Pressed on the shaft of a small DC motor, this piece drives a nylon wheel with 30 straight teeth of module 0.6, one tooth for each turn. The motor's finely knurled shaft is 2 mm thick and stands 9 mm out of its front face, of which a fixed boss covers the first 1.6 mm. The wheel's axis crosses at a right angle, 12.1 mm in front of that face and 11.7 mm to the side, and the gearbox wall is 24.5 mm in front of it. It runs at 10,500 rpm in grease, sees 3 mN m and about 4 N along its axis at stall, and is needed 200,000 times a year.

A wheel of 30 teeth has a pitch diameter of 18 mm, so the centre distance leaves 2 x 11.7 - 18 = 5.4 mm for the worm. It has one start, with a lead of π x 0.6 = 1.885 mm.

The mesh lies 3.1 mm beyond the end of the motor's shaft, so the worm has to bridge that on its own. I make its bore blind, 6.9 mm deep, and leave the rest solid. The shaft's end on the bore's floor also sets the position along the axis. The piece is 13.5 mm long: it starts 0.5 mm off the motor's boss and ends 3.5 mm past the wheel's axis, well beyond the tooth contact.

Acetal slides well on nylon and is moulded in a cavity split along the axis. Under the thread only about 1 mm of wall surrounds the bore, which is 0.03 mm under the shaft's size. I feed the closed end in its middle, so no weld line can split there.

The model, in build123d:

```python
"""Worm, upright on its axis. z = 0 lies beside the wheel's axis, and the motor's front face at z = -12.1."""

import math
from build123d import *

DRAFT = 1
GRIP = 0.03  # interference of the worm on the motor's shaft; with the fine straight knurl, which stands 0.05 over the shaft, a bore is stretched by 4% at most
LEAD_IN = 0.3
MODULE, PRESSURE, BACKLASH = 0.6, 20, 0.12
WORM_D, WORM_FROM, WORM_TO = 5.4, -10, 3.5
STEP_TEETH = 12
OUTPUT_TEETH = 32
STEP_ANGLE = -55
STEP_X, STEP_Y = (MODULE * (STEP_TEETH + OUTPUT_TEETH) / 2 * part(math.radians(STEP_ANGLE)) for part in (math.cos, math.sin))
MOTOR_SHAFT = 2
MOTOR_SHAFT_L = 9
DRIVE_X = -4.5  # the motor's front; like the wheel's axis at STEP_X, it is measured from the axis of the output gear, which the wheel drives
CENTRE = [(0, 0)]
CUT = Mode.SUBTRACT


def lean(height, angle=DRAFT):
    return abs(height) * math.tan(math.radians(angle))


def outline(corners, plane=Plane.XY):
    """A closed sketch; a corner with a third number is rounded to that radius."""
    with BuildSketch() as sketch:
        Polygon(*[corner[:2] for corner in corners], align=None)
        for u, v, radius in (corner for corner in corners if len(corner) == 3):
            fillet(sketch.vertices().sort_by_distance((u, v, 0))[0], radius)
    return plane * sketch.sketch


def turned(profile, spots=CENTRE, mode=Mode.ADD):
    """Revolves a profile of (radius, z) about an upright axis at each spot."""
    solid = revolve(outline(profile, Plane.XZ), Axis.Z, mode=Mode.PRIVATE)
    with Locations(*spots):
        add(solid, mode=mode)


def bore(d, z0, z1, spots=CENTRE, draft=0):
    """A hole formed by a core pin, with its lead-in at z0."""
    mouth = z0 + math.copysign(LEAD_IN, z1 - z0)
    turned([(0, z0), (d / 2 + LEAD_IN, z0), (d / 2, mouth), (d / 2 - lean(z1 - mouth, draft), z1), (0, z1)], spots, CUT)


lead, tip, root = math.pi * MODULE, WORM_D / 2 + MODULE, WORM_D / 2 - 1.25 * MODULE
floor, mouth = (lead / 4 + BACKLASH / 2 + (radius - WORM_D / 2) * math.tan(math.radians(PRESSURE)) for radius in (root, tip + 0.2))
groove = outline([(root, -floor), (tip + 0.2, -mouth), (tip + 0.2, mouth), (root, floor)], Plane.XZ)
turn = sweep(groove.face(), Helix(lead, lead, root), is_frenet=True)
with BuildPart() as worm:
    turned([(0, WORM_FROM), (tip - 0.5, WORM_FROM), (tip, WORM_FROM + 0.5), (tip, WORM_TO - 0.5), (tip - 0.5, WORM_TO), (0, WORM_TO)])
    for k in range(math.floor(WORM_FROM / lead) - 1, math.ceil(WORM_TO / lead) + 1):
        with Locations((0, 0, k * lead)):
            add(turn, mode=CUT, clean=False)
    bore(MOTOR_SHAFT - GRIP, WORM_FROM, DRIVE_X + MOTOR_SHAFT_L - STEP_X)  # the shaft stops on its floor

result = worm.part
```
